Two baskets stand one on the other in an autoclave. Each has a thin round wall, 332 mm outside and 1 mm thick, that needs a rim on its upper edge. With two per machine, that makes 800 a year.

The rim has three jobs. It carries the basket above, whose flat floor is 332 mm in diameter: 20 N of basket and 100 N of load. It closes two notches in the wall, left and right, 5.6 mm wide and open at the top, in which the 5 mm wire bail turns; lifting pulls up with 60 N at each. And it stops the folded bail from sagging into the basket: the bail's hooked ends lie just under the rim, out to 174 mm from the basket's axis, and swing up against it.

Seven bottles, 258 mm across as a group, pass through it. A temperature probe hangs in the chamber 179 mm from the axis, and the basket is lifted past it. Steam at 134 °C, water, ethanol and bare hands all touch the rim.

All three jobs need a flat surface on top of the wall, reaching inward and outward. So the rim is a plain ring, lasered from 1.5 mm stainless steel 304. It has no bends, and 800 a year need no tool.

The outside is 352 mm. That covers the bail's hooked ends by about 2 mm, so they strike the rim and hold the folded bail level. It also leaves 3 mm to the probe when the basket is lifted straight.

The inside is 318 mm, 60 mm more than the bottles need. The upper basket's floor overlaps this edge by 7 mm, so it is still carried all round when it stands a few millimetres off centre.

Across each notch the ring bridges only 5.6 mm, and its 17 mm width makes light work of 60 N. It also keeps the thin wall round.

Before welding, the ring is brushed, which takes the laser's fine burr off the edges that hands touch.

The part in build123d (millimetres):

```python
"""Basket rim."""

from build123d import *

BASKET_R = 166
THIN = 1.5
Z = Vector(0, 0, 1)
CUT = Mode.SUBTRACT


def rod(d, start, end, mode=Mode.ADD):
    """A cylinder between two points, or two heights on the z axis."""
    a, b = (Z * p if isinstance(p, (int, float)) else Vector(p) for p in (start, end))
    add(Solid.make_cylinder(d / 2, (b - a).length, Plane(a, z_dir=b - a)), mode=mode)


outer = 2 * BASKET_R + 20
inner = 2 * BASKET_R - 14
length = THIN

with BuildPart() as part:
    rod(outer, 0, length)
    rod(inner, 0, length, CUT)

result = part.part
```
